Cables leave the links of a robot arm through slots in the walls and loop across the joints. Every move tugs at them, and the small plugs inside must not feel it. This part holds the cable in the slot.

- Slot: a mouth 13 × 6 mm with round ends, through a lip 1 mm thick, up to 2 mm in the round tubes. Behind the lip it widens to 14.2 × 7.2 mm, at least 3 mm deep in five slots. In the other three the wall ends about 2 mm behind the lip, with free room inside.
- Cable: flat, 6.4 × 2 mm, through the middle of the slot. One slot in each arm has a round lead of 1.8 mm instead.
- The plugs, 9.8 × 4.5 mm, are already on the cable and pass the mouth first. The round lead's plug is 11.8 mm wide and goes through sideways.
- It goes in from outside by hand, without tools or glue, and comes out again for service.
- Eight in each arm, 400 a year.

The plugs are fitted first, so the grip can't be threaded on. It has to open from the side. It must also shrink to pass a 13 × 6 mouth and then fill a larger seat, which calls for rubber.

It is an oval of 3 mm NBR sheet, 14.2 × 7.7 mm. That is 0.5 mm more than the seat's height, so the seat squeezes it onto the cable. Where the seat is only 2 mm deep, it squeezes 2 mm of the grip's thickness, and the last 1 mm stands free inside. A slit 1.5 mm wide runs in from one end and stops 3.2 mm past the centre, where the 6.4 mm cable lies in the middle. It is 0.5 mm tighter than the flat cable and 0.3 mm tighter than the round lead.

A pull from outside draws the grip against the lip, which holds it.

The outline is flat and has no features in depth, so a laser cuts it from sheet in one pass. No mould is needed for 400 a year.

CAD program (FreeCAD, mm):

```python
"""Cable grip. Slides over the flat cable and is squeezed through a slot's mouth; a pull on the cable seats it on the lip."""

import FreeCAD as App
import Part
from FreeCAD import Vector

BUS_D, BUS_W = 2, 6.4  # the flat cable's thickness and width
GRIP_SEAT = (14.2, 7.2)
GRIP_T = 3
SQUEEZE = 0.5  # of the grip in its seat, and of the flat cable in the grip


def bar(x0, x1, wide, low, high):
    return Part.makeBox(x1 - x0, wide, high - low, Vector(x0, -wide / 2, low))


r = (GRIP_SEAT[1] + SQUEEZE) / 2
end = GRIP_SEAT[0] / 2
c = end - r
outline = Part.Wire([
    Part.LineSegment(Vector(-c, -r, 0), Vector(c, -r, 0)).toShape(),
    Part.Arc(Vector(c, -r, 0), Vector(end, 0, 0), Vector(c, r, 0)).toShape(),
    Part.LineSegment(Vector(c, r, 0), Vector(-c, r, 0)).toShape(),
    Part.Arc(Vector(-c, r, 0), Vector(-end, 0, 0), Vector(-c, -r, 0)).toShape(),
])
grip = Part.Face(outline).extrude(Vector(0, 0, GRIP_T))
grip = grip.cut(bar(-BUS_W / 2, GRIP_SEAT[0], BUS_D - SQUEEZE, 0, GRIP_T))

result = grip
Part.show(result)
```
